- Closes the open bottom of a small fuel tank for good.
- Datum: the tank's bottom face, depths inward.
- The zinc body has an oval seat, 16.6 x 8 mm at the mouth. It narrows at 1.5° a side to 1.7 mm deep. A 45° shoulder, 0.3 mm high, then leads into the tank, which tapers on at 1°.
- A wand's tip comes down to 8.3 mm from the datum and must stay clear.
- The body's rim can be punched inward to 0.6 mm deep.
- Holds lighter naphtha at up to 1 bar, about 10 N on the closure, in a car at 80 °C.
- The tank is small, so fuel room counts. The closure shows from below and should match satin nickel.
- 200,000 a year.

The joint must hold fuel for years without a tool from the user, so the plug is bonded with fuel-proof epoxy and the rim is staked over it.

It is a shallow zinc cup, die cast to size and barrel plated in nickel to match the body. Its outside follows the seat 0.1 mm smaller all round, which leaves an even bond line. A matching 45° shoulder rests on the seat's and centres the plug, so the glue gap needs no jig.

The outer face lies 0.6 mm inside the bottom, where the staked rim can reach over it. The skirt runs up to 5 mm, which gives a long bond and stays 3.3 mm short of the wand's tip.

The floor is 1 mm thick, and the skirt thins to 0.7 mm at its rim. The hollow gives fuel room back and keeps the walls thin for casting, with 3° draft inside.

CAD program (FreeCAD, mm):

```python
"""Tank plug. A shallow cup, cast to size. It sits on the shoulder and leaves a bond line all round."""

import math

import FreeCAD as App
import Part
from FreeCAD import Vector

DRAFT = 1.5
SEAT_W, SEAT_T, SEAT_DEPTH, SHOULDER, CORE_R = 16.6, 8, 1.7, 0.3, 0.5
SEAT = [(SEAT_DEPTH, DRAFT), (SHOULDER, 45)]  # the shoulder stops and centres the plug
PLUG_SUNK, PLUG_TOP, PLUG_WALL, PLUG_DRAFT, BOND_LINE = 0.6, 5, 1, 3, 0.1


def ellipse(z, inset):
    """The seat's outline at height z, drawn in by inset."""
    curve = Part.Ellipse(Vector(0, 0, z), SEAT_W / 2 - inset, SEAT_T / 2 - inset)
    return Part.Wire(curve.toShape())


def oval(z, inset, *steps):
    """The seat's outline at height z, drawn in by inset and carried on in steps of (length, taper)."""
    outlines = [ellipse(z, inset)]
    for length, taper in steps:
        z += length
        inset += length * math.tan(math.radians(taper))
        outlines.append(ellipse(z, inset))
    return Part.makeLoft(outlines, True, True)


def plug_hollow():
    """The inside of the plug's cup."""
    hollow = oval(PLUG_SUNK + PLUG_WALL, SHOULDER + BOND_LINE + PLUG_WALL, (PLUG_TOP, -PLUG_DRAFT))
    floor = min(hollow.Faces, key=lambda face: face.CenterOfMass.z)
    return hollow.makeFillet(CORE_R, floor.Edges)


plug_height = Part.makeBox(
    SEAT_W, SEAT_T, PLUG_TOP - PLUG_SUNK, Vector(-SEAT_W / 2, -SEAT_T / 2, PLUG_SUNK)
)

result = (
    oval(BOND_LINE, BOND_LINE, *SEAT, (PLUG_TOP, DRAFT))
    .common(plug_height)
    .cut(plug_hollow())
)
Part.show(result)
```
